- Top plate of a desk robot's open base. It carries a turning head and leaves the boards below in view.
- Measured from the pan axis, x right, y rear: M2.5 threaded posts at (±24.5, ±33.5); the head's foot is bolted through at (±11.4, ±12) with M2.5.
- On the axis, a 5 mm screw head reaches 0.6 mm down into the plate and is driven from below.
- Ten leads up to 1.5 mm thick, with plugs of at least 7.9 x 4.5 mm already fitted, pass down at (-12, 32) in a bundle of 7.2 x 2.8 mm, tied underneath.
- A hand presses 50 N on the head, 4.5 mm ahead of the axis.
- Below the deck, an amplifier terminal is 2.2 mm away, and the tip of the foot's rear right screw is 1.7 mm above the controller.
- 1,500 needed yearly.

A hole that let the plugs through would hold the bundle loosely, so the leads enter from the side. An 8 x 4 mm slot takes the bundle, and a 3 mm mouth to the rear edge lets the leads slip in one by one. Its corners are rounded 0.4 mm to spare the insulation.

Clear acrylic keeps the boards visible, and laser cutting makes the slot at no extra cost. The plate is 55 x 72 x 2 mm. The front posts carry 28 N, so at the foot screws the stress is 28 x 21.5 / 33 = 18 MPa, acceptable for a short press.

Sag is the weak point: an estimated 1 to 1.6 mm against 1.7 mm of clearance, still to be tested. A 6 mm centre hole passes the screw head and its driver.

The part in CadQuery (millimetres):

```python
"""Deck."""

import cadquery as cq

M25_CLEAR = 2.7
BASE_W = 55
BASE_D = 72
BASE_R = 3
DECK_T = 2
POST_X = 24.5
POST_Y = 33.5
CORNERS = [(sx * POST_X, sy * POST_Y) for sy in (-1, 1) for sx in (-1, 1)]
ACCESS_HOLE = 6  # for the pan centre screw and its driver
LEAD_WAY_AT, LEAD_WAY, LEAD_MOUTH, LEAD_MOUTH_R = (-12, 32), (8, 4), 3, 0.4  # open to the rear, so that the leads slip in sideways
FOOT_X = 11.4
FOOT_Y = 12
FOOT_SCREWS = [(sx * FOOT_X, sy * FOOT_Y) for sy in (-1, 1) for sx in (-1, 1)]

lead_way = (
    cq.Workplane("XY")
    .pushPoints([LEAD_WAY_AT])
    .slot2D(*LEAD_WAY)
    .extrude(DECK_T)
    .pushPoints([LEAD_WAY_AT])
    .rect(LEAD_MOUTH, BASE_D, centered=(True, False))
    .extrude(DECK_T)
)

deck = (
    cq.Workplane("XY")
    .box(BASE_W, BASE_D, DECK_T, centered=(True, True, False))
    .edges("|Z")
    .fillet(BASE_R)
    .cut(lead_way)
    .edges("|Z")
    .filter(lambda e: abs(e.Center().x - LEAD_WAY_AT[0]) < LEAD_MOUTH / 2 + 0.1)
    .fillet(LEAD_MOUTH_R)
    .faces(">Z")
    .workplane(origin=(0, 0, 0))
    .pushPoints(CORNERS + FOOT_SCREWS)
    .hole(M25_CLEAR)
    .faces(">Z")
    .workplane(origin=(0, 0, 0))
    .hole(ACCESS_HOLE)
)

result = deck
```
